A pneumatic screwdriver is held upright at the end of an arm. The arm ends in a fixed half-clamp; what's wanted is the removable half.

- Tool: a steel cylinder, 34 mm across, with a wall of 5 mm.
- Fixed half: 18 mm high and 55 mm across its ears, bored to suit the tool. Its parting face stands 0.5 mm back from the tool's axis.
- Its four M4 threads lie 23.5 mm to each side of the axis, 4.5 mm above and below mid-height, and run through to 10 mm from the axis plane.
- Torque about the tool's axis: 5.3 N m. At the same moment the bit can push the tool along its axis with up to 260 N.
- The tool comes out for service with a hexagon key.
- 200 pieces a year, used indoors.

The joint holds by friction alone, so its screws decide it. The torque is 5.3 / 0.017 = 312 N at the tool's surface. With 260 N along the axis the resultant is 406 N. Four M4 screws at a modest 1 kN each press both halves on with 4 kN. At a friction of 0.1 that holds 800 N, about twice what is needed.

The cap is milled from 6061 plate, 18 mm high to match the fixed half. Its parting face also stands 0.5 mm back, which leaves a 1 mm gap, so the screws squeeze the tool and not the faces. The ears are 7.5 mm thick with 4.3 mm holes. M4 × 16 screws then reach 7.5 mm into the threads opposite.

Round the tool the wall is 3.5 mm, with 2.2 mm fillets where it runs into the ears.

The part in build123d (millimetres):

```python
"""Clamp cap."""

from math import hypot
from build123d import *

CLEAR = {2: 2.4, 2.5: 2.9, 3: 3.4, 4: 4.3, 5: 5.5, 6: 6.6}  # ISO 273
CLAMP_H = 18
CLAMP_D = 41
CLAMP_W = 55
CLAMP_GAP = 1
CAP_EAR = 8
CLAMP_SCREWS = [(y, z) for y in (-23.5, 23.5) for z in (-4.5, 4.5)]
BODY_D = 34
X = Vector(1, 0, 0)
UP = (Align.CENTER, Align.CENTER, Align.MIN)


def facing(place, way):
    """A place whose z points the given way."""
    return Location(Plane(Vector(place), z_dir=way))


def oblong(plane, u, v, corner=0):
    """A rectangle from u[0] to u[1] and v[0] to v[1] on a plane."""
    with BuildSketch(plane) as sketch:
        with Locations((sum(u) / 2, sum(v) / 2)):
            Rectangle(abs(u[1] - u[0]), abs(v[1] - v[0]))
        if corner:
            fillet(sketch.vertices(), corner)
    return sketch.sketch


def across(width):
    return -width / 2, width / 2


def drill(places, way, diameter, depth):
    with Locations(*[facing(place, way) for place in places]):
        Cylinder(diameter / 2, depth, align=UP, mode=Mode.SUBTRACT)


def cap_outline():
    with BuildSketch() as sketch:
        Circle(CLAMP_D / 2)
        add(oblong(Plane.XY, (-CAP_EAR, 0), across(CLAMP_W)))
        add(oblong(Plane.XY, (-CLAMP_GAP / 2, CLAMP_D), across(2 * CLAMP_W)), mode=Mode.SUBTRACT)
        fillet([v for v in sketch.vertices() if abs(hypot(v.X, v.Y) - CLAMP_D / 2) < 0.01], 2.2)
        Circle(BODY_D / 2, mode=Mode.SUBTRACT)
    return sketch.sketch


with BuildPart() as cap:
    extrude(cap_outline(), CLAMP_H / 2, both=True)
    drill([(0, y, z) for y, z in CLAMP_SCREWS], -X, CLEAR[4], CAP_EAR)

result = cap.part
```
